Under a mower's deck a V-belt joins a 129 mm pulley on the cutter's axis to a 75 mm one 257 mm behind it, which slides 16 mm either way, and both must be shut off from flying grass and stones, yet be reachable for a new belt. Measured from the cutter's axis and down from the deck's underside, the pulleys and their bolt reach 46 mm down, the blades' screws sweep past at 60 mm, a 6 mm plate covers the deck to 120 mm behind, a rib 20 mm deep follows to 160, and M10 engine bolt heads stand 90 mm to each side, 90 ahead and behind. The cutter's 50 mm neck passes down on the axis; 300 a year.

A pan, laser-cut and folded from 2 mm DC01, fits the narrow layer between pulleys and blades. It is 52 mm deep: 4 mm clear of the pulley's bolt inside and 8 mm clear of the blades' screws outside. Its sides, 76 mm off the middle, pass the engine's bolt heads with over 4 mm to spare.

Above their bends the front and rear walls widen from 140 to 152 mm, so that they cover the ends of the sides and leave 2 mm. At 140 mm all the way up, the four upright corners would stand open by 4.5 mm, which lets in grass and grit. The small notches left at the floor, 4 mm high, let water out.

The rim is stepped to clear the plate and the rib by 1 mm. Only behind the rib does it touch the deck, so the two 28 mm feet are there, with four M6 bolts. The front 240 mm overhangs, stiffened by the upright sides.

A 56 mm hole leaves 3 mm round the cutter's neck. The price of that close fit is that the cutter must come off before the pan.

The model, in CadQuery:

```python
"""Belt guard. A pan that shuts the belt in against the deck; its rim steps round the doubler and a rib, and only the cutter's hub passes its floor."""

import cadquery as cq

SIDES = (1, -1)
CLEAR = {3: 3.2, 4: 4.5, 6: 6.6, 8: 9, 10: 11, 12: 13, 16: 17.5}
RIB = (40, 20)
RIB_Y = 140
DOUBLER_T = 6
BELT_GUARD_Y, BELT_GUARD_HALF, BELT_GUARD_H, BELT_GUARD_FOOT = (-80, 360), 76, 52, 28
BELT_GUARD_BOLTS = [(s * (BELT_GUARD_HALF + BELT_GUARD_FOOT / 2), y) for s in SIDES for y in (175, 339)]
CUTTER_NECK_D = 50
COVER_T = 2

(front, rear), half, t = BELT_GUARD_Y, BELT_GUARD_HALF, COVER_T
foot, floor, under_doubler, under_rib = half + BELT_GUARD_FOOT, -BELT_GUARD_H, -DOUBLER_T - 1, -RIB[1] - 1
start, end, rib_front, rib_rear = front + 2 * t, rear - 2 * t, RIB_Y - RIB[0] / 2 - t, RIB_Y + RIB[0] / 2 + t
steps = [(front, 0), (front, under_doubler), (rib_front, under_doubler), (rib_front, under_rib), (rib_rear, under_rib), (rib_rear, 0)]

# floor, sides and feet
guard = (
    cq.Workplane("XZ", origin=(0, start, 0))
    .moveTo(0, floor)
    .lineTo(half - 2 * t, floor)
    .tangentArcPoint((2 * t, 2 * t))
    .lineTo(half, -2 * t)
    .tangentArcPoint((t, t))
    .lineTo(foot, -t)
    .lineTo(foot, 0)
    .lineTo(half + t, 0)
    .tangentArcPoint((-2 * t, -2 * t))
    .lineTo(half - t, floor + 2 * t)
    .tangentArcPoint((-t, -t))
    .lineTo(0, floor + t)
    .mirrorY()
    .extrude(start - end)
)

# floor and end walls
ends = (
    cq.Workplane("YZ")
    .moveTo(front, -1)
    .lineTo(front, floor + 2 * t)
    .tangentArcPoint((2 * t, -2 * t))
    .lineTo(rear - 2 * t, floor)
    .tangentArcPoint((2 * t, 2 * t))
    .lineTo(rear, -1)
    .lineTo(rear - t, -1)
    .lineTo(rear - t, floor + 2 * t)
    .tangentArcPoint((-t, -t))
    .lineTo(front + 2 * t, floor + t)
    .tangentArcPoint((-t, t))
    .lineTo(front + t, -1)
    .close()
    .extrude(half - 3 * t, both=True)
)
guard = guard.union(ends)

for y in (front, rear - t):  # above their bends, the end walls cover the ends of the sides
    wall = cq.Workplane("XY", origin=(0, y, floor + 2 * t)).box(
        2 * half, t, -1 - (floor + 2 * t), centered=(True, False, False)
    )
    guard = guard.union(wall)

guard = guard.cut(cq.Workplane("YZ").polyline(steps).close().extrude(foot, both=True))
guard = guard.cut(cq.Workplane("XY").circle((CUTTER_NECK_D + 6) / 2).extrude(floor))
guard = guard.cut(cq.Workplane("XY").pushPoints(BELT_GUARD_BOLTS).circle(CLEAR[6] / 2).extrude(floor))

result = guard
```
